- With this lever the operator locks and frees a saw's sliding carriage. It turns an 8 mm steel rod by 90 degrees, and its position should show the state at a glance.
- The rod comes out of the flat plate at the carriage's end and stands 26 mm proud. A wave washer, 16 mm outside and 0.5 mm thick, lies between plate and lever. It must stay under light pressure, so that the lever keeps its position.
- From the rod's axis, the carriage's outer side is 16.5 mm toward the operator. A handle is 87 mm above.
- Over much of its stroke the carriage's end is over the beam it runs on, and it must lock there too. The beam's lip is then 38 mm above the rod's axis, from 5.5 mm outside it to 21.5 mm inward. At one place a rubber buffer under the lip comes to 9.5 mm inward of the axis, 15 to 35 mm above it. A notched strip comes to 11 mm below the axis.
- When free, the lever points toward the operator; when locked, upward.
- Thumb force about 20 N. With the carriage locked, the rod can pull the lever against the plate with 265 N.
- Touched many times a day, in wood dust.
- One per saw, 300 a year.

The lever is worked by thumb at the end of the carriage, so it needs a short reach, a clear direction and a good place to push. It is milled from 6061-T6, reamed for the rod and powder-coated.

The arm reaches 35 mm from the axis. When free, its tip stands 18.5 mm outside the carriage, where the operator can find it. When locked, it points up and stays well below the handle. A thumb blade, 17 mm long and 4 mm thick, stands 14 mm out from the end face. Its middle is about 25 mm from the axis, so 20 N gives 0.5 Nm.

The beam sets the arm's length and lean, as the lever must lock there too. Upright, a 40 mm arm would stand 2 mm inside the lip; this one ends 3 mm below it. An arm that leaned 15 mm inward would be 5.5 mm into the buffer's rubber; this one leans outward and clears the buffer by about 5 mm. When locked, the blade stands 8 to 12 mm outside the axis: that leaves the thumb 17.5 mm between blade and buffer to push the lever free.

When free, the arm hangs to 13 mm below the axis. The notched strip lies right under the axis, though, and there the hub reaches down less than 9 mm, so it passes 2 mm above the strip.

The hub is 26 mm long and takes up nearly all of the rod that stands out, so no bare end is left. Its inner face, about 18 mm across, covers the wave washer.

An M5 set screw, sunk just below the surface, fixes the lever on the rod. It is tightened with the washer pressed. Its hold against the 265 N pull is to be tested.

The model, in OpenSCAD:

```openscad
// Lock lever. The origin is on the rod's axis, in the inner face; z runs out along the rod.
// It is drawn free: -x points toward the operator and +y up.
// Locked, -x points up and +y inward; the arm then clears the beam's lip and buffer.

$fn = 96;

eps = 0.01;

height = 26;

function unit(v) = v / norm(v);

// Centre of the arc with radius r that rounds corner p between neighbours a and b.
function arc_centre(a, p, b, r) =
    let (u = unit(a - p), v = unit(b - p))
    p + (u + v) * r / abs(cross(u, v));

function xy(p) = [p[0], p[1]];

// A convex polygon through (u, v, corner radius).
module outline(points) {
    n = len(points);
    hull()
        for (i = [0 : n - 1])
            translate(arc_centre(xy(points[(i + n - 1) % n]),
                                 xy(points[i]),
                                 xy(points[(i + 1) % n]),
                                 points[i][2]))
                circle(r = points[i][2]);
}

module block(x0, x1, y0, y1, z0, z1) {
    translate([x0, y0, z0])
        cube([x1 - x0, y1 - y0, z1 - z0]);
}

module lock_lever() {
    difference() {
        union() {
            linear_extrude(height)
                outline([[8, -6, 7], [8, 9.5, 7], [-4, 9.5, 4], [-35, -6, 2], [-35, -13, 2], [-16, -13, 4]]);
            block(-33, -16, -12, -8, height - eps, 40);
        }
        translate([0, 0, -eps])
            cylinder(d = 8, h = height + 2 * eps);
        translate([0, 0, 13])
            rotate([-90, 0, 0])
                cylinder(d = 5, h = 14);
    }
}

lock_lever();
```
